Compressed air and oil arrive together in a compressor's separator tank. A partition inside must make the stream turn so that most of the oil drops out.

- Tank: a lying cylinder, rolled from 4 mm sheet with its seam at the bottom, 186 mm bore, open at the ends until its end discs are welded on. The partition stands across it, 255 mm from the front face.
- Inlet: a pipe of 36 mm bore, straight down through the top, 319 mm from the front face.
- Air outlet: in the top at 101 mm. Oil is also drawn off in the front part.
- Oil level at rest: about 9 mm below the tank's axis.
- Flow: 1,890 l/min of free air at 10 bar; about 20 l/min of oil (estimate).
- Pressure is equal on both sides.
- It lies in hot oil, about 85 °C, for life and cannot be reached again.
- Quantity: 1,500 a year.

With equal pressure on both sides, the partition only has to steer the flow. A flat disc of 3 mm S235, laser cut, is enough, and the oil protects it without paint.

- **Rim.** A rolled shell may be 1% out of round, so its bore can be as narrow as about 185 mm. A disc of 185.6 mm, with only 0.2 mm all round, would jam. This one measures 184 mm: with 1 mm all round it slides into the open tank and can still be welded there. Above the oil the slit adds at most about 310 mm² to the air's way, and the air that takes it has to turn out of the stream too.
- **Oil passage.** The disc is cut off straight, 65 mm below the axis. This edge lies 56 mm under the oil at rest, so oil gets through and air does not. The gap of about 2,570 mm² passes 20 l/min at 0.13 m/s.
- **Air windows.** Two windows of 40 × 36 mm sit 55 mm to either side. The inlet stream falls in the middle and has to turn sideways to reach them. Their lower edges are 7 mm above the axis, 16 mm clear of the oil.
- **Air speed.** At 10 bar the air shrinks to 1,890 / 11 = 172 l/min, and at 85 °C it swells again to 172 × 358 / 293 = 210 l/min. Through 2,770 mm² that is about 1.3 m/s.

CAD program (OpenSCAD, mm):

```openscad
// Baffle. The origin is on the tank's axis, 255 mm behind its front face; y points to the rear, z up.

$fn = 96;

SHELL_D = 194;
SHELL_WALL = 4;
BAFFLE_T = 3;
// the oil passes below, the air through the windows
BAFFLE_EDGE = -65;
BAFFLE_WINDOWS = [[-55, 25], [55, 25]];
BAFFLE_WINDOW = [40, 36, 8];  // width, height, corner radius

BAFFLE_D = SHELL_D - 2 * SHELL_WALL - 2;  // 1 mm all round, as the rolled shell may be 1% out of round
eps = 1;

module windows(places, w, h, r) {
    for (p = places)
        translate(p)
            offset(r = r)
                square([w - 2 * r, h - 2 * r], center = true);
}

module baffle_profile() {
    difference() {
        intersection() {
            circle(d = BAFFLE_D, $fn = 360);
            translate([-BAFFLE_D / 2 - eps, BAFFLE_EDGE])
                square([BAFFLE_D + 2 * eps, BAFFLE_D]);
        }
        windows(BAFFLE_WINDOWS, BAFFLE_WINDOW[0], BAFFLE_WINDOW[1], BAFFLE_WINDOW[2]);
    }
}

module baffle() {
    translate([0, BAFFLE_T, 0])
        rotate([90, 0, 0])
            linear_extrude(height = BAFFLE_T)
                baffle_profile();
}

baffle();
```
